The eyes of a toy robot are a single band across the face that glows red when two 3 mm LEDs behind it light, and looks dark otherwise. Taking the ear axis at mid-head as datum (y up, z forward), the band drops into a helmet pocket with its floor at z 15, inside a mask opening 43.2 mm wide that reaches from y −1.3 to about y 11.5; the LEDs stand at x ±9, y 5.5 and rise 2.6 mm above the floor. The helmet's curved surface is 34 mm forward at the middle and falls away sideways, and the visor must stay below it, safe from knocks; yearly need: 60,000.

The part has to pass light, hide what is behind it and take a poke from a pencil. Dark red tinted polycarbonate does all three, and is moulded in one shot.

A flat pane at the front would need its own frame. I make a box instead, open at the back, whose walls run down to the pocket's floor. It stands on its own edge, is cemented there, and encloses both LEDs.

Walls and front are about 1.2 mm thick. The front follows the helmet's curve 1.2 mm below it, so the helmet takes the knocks. The LED tips end well over 10 mm behind the front, which gives their light room to spread along the band.

The outline is 0.1 mm smaller all round than its nominal shape so that it drops in, and the sides have 0.5° of draft.

The part in build123d (millimetres):

```python
"""Visor."""

import math
from functools import cache
from build123d import *

DRAFT = 0.7
SKIN = 0
CUT = Mode.SUBTRACT
HELMET_FRONT = 34
FACE_SEAT = 15


def flipped(outline):
    return [(-x, *rest) for x, *rest in reversed(outline)]


def both(half):
    """A symmetric outline from its half at +X."""
    return half + flipped(half)


def corners(outline, grow=0, flowing=False):
    """The outline moved out by grow: start, apex, end and weight of each corner's arc. A flowing outline curves from the middle of each side to the next."""
    if sum(a[0] * b[1] - b[0] * a[1] for a, b in zip(outline, outline[1:] + outline[:1])) < 0:
        outline = outline[::-1]
    spots, found = [Vector(p[0], p[1]) for p in outline], []
    for k, spot in enumerate(spots):
        before, after = (spot - spots[k - 1]).normalized(), (spots[(k + 1) % len(spots)] - spot).normalized()
        turn = math.atan2(before.cross(after).Z, before.dot(after))
        apex = spot + (before + after).normalized().cross(Vector(0, 0, 1)) * grow / math.cos(turn / 2)
        radius = outline[k][2] if len(outline[k]) > 2 else 0
        reach = max(radius + (grow if turn > 0 else -grow), 0.2) * math.tan(abs(turn) / 2) if radius else 0
        found.append((apex - before * reach, apex, apex + after * reach, math.cos(turn / 2)))
    if flowing:
        apexes = [c[1] for c in found]
        return [((apexes[k - 1] + p) / 2, p, (p + apexes[(k + 1) % len(apexes)]) / 2, 1) for k, p in enumerate(apexes)]
    return found


def contour(outline, z=0, grow=0):
    arcs, up, edges = corners(outline, grow), Vector(0, 0, z), []
    for (start, apex, end, weight), (onward, *_) in zip(arcs, arcs[1:] + arcs[:1]):
        if (end - start).length > 1e-6:
            edges.append(Edge.make_three_point_arc(start + up, ((start + end) / 2 + apex * weight) / (1 + weight) + up, end + up))
        edges.append(Edge.make_line(end + up, onward + up))
    return Wire(edges)


def block(outline, z0, z1, grow=0, draft=DRAFT):
    """The outline at z0, drawn to z1; it narrows on the way, or widens if the draft is negative."""
    return Solid.make_loft([contour(outline, z0, grow), contour(outline, z1, grow - abs(z1 - z0) * math.tan(math.radians(draft)))], ruled=True)


def clipped(shapes, body):
    """What lies of the shapes inside the body."""
    return [solid for shape in shapes for solid in shape.intersect(body).solids()]


def sewn(faces):
    solid = Solid(Shell(faces))
    return solid if solid.volume > 0 else Solid(solid.wrapped.Reversed())


def cushion(outline, crown, height, full, grow=0, flowing=False, z=0):
    """A half shell's body. It rises from the outline with draft and curves over into a flat crown, which is a box (x0, y0, x1, y1)
    or an inset of the outline. full is 0.55 for an elliptic section and 0.9 for a boxy one."""
    tall, plain = height + grow, corners(outline, 0, flowing)
    if isinstance(crown, tuple):
        xs, ys = [p[0] for p in outline], [p[1] for p in outline]
        shrink = lambda p: Vector(crown[0] + (p.X - min(xs)) * (crown[2] - crown[0]) / (max(xs) - min(xs)), crown[1] + (p.Y - min(ys)) * (crown[3] - crown[1]) / (max(ys) - min(ys)))
        top = [[shrink(p) for p in arc[:3]] for arc in plain]
    else:
        top = corners(outline, -crown, flowing)
    foot, flank = corners(outline, grow, flowing), corners(outline, grow - full * tall * math.tan(math.radians(1)), flowing)
    ribs = [[[f[i] + Vector(0, 0, z), s[i] + Vector(0, 0, z + full * tall), t[i] + (s[i] - t[i]) * full + Vector(0, 0, z + tall), t[i] + Vector(0, 0, z + tall)]
             for i in range(3)] for f, s, t in zip(foot, flank, top)]
    patches = []
    for k, corner in enumerate(ribs):
        patches.append((corner, [1, plain[k][3], 1]))
        if not flowing:
            patches.append(([corner[2], ribs[(k + 1) % len(ribs)][0]], [1, 1]))
    faces = [Face.make_bezier_surface(grid, [[w] * 4 for w in weights]) for grid, weights in patches]
    lids = [Face(Wire([Edge.make_bezier(*(rib[level] for rib in grid), weights=weights) for grid, weights in patches])) for level in (0, 3)]
    return sewn(faces + lids)


HELMET = both([(17, -28), (25.5, -19), (31.5, -2), (31, 17), (22, 33), (9, 39.5)])
VISOR = both([(6.5, 1.4), (12, -1.2), (21.5, 4), (21.5, 10.1), (12, 11.3)])


@cache
def helmet_skin(height, grow=SKIN):
    return cushion(HELMET, (-2, -16, 2, 12), height, 0.6, grow, flowing=True)


def visor_body(grow):
    return clipped([block(VISOR, FACE_SEAT + min(grow, 0), 45, grow - 0.1, 0.5)], helmet_skin(HELMET_FRONT, grow - 1.2))


@cache
def make_visor():
    with BuildPart() as visor:
        add(visor_body(SKIN))
        add(visor_body(-1.2), mode=CUT)
    return visor.part


result = make_visor()
```
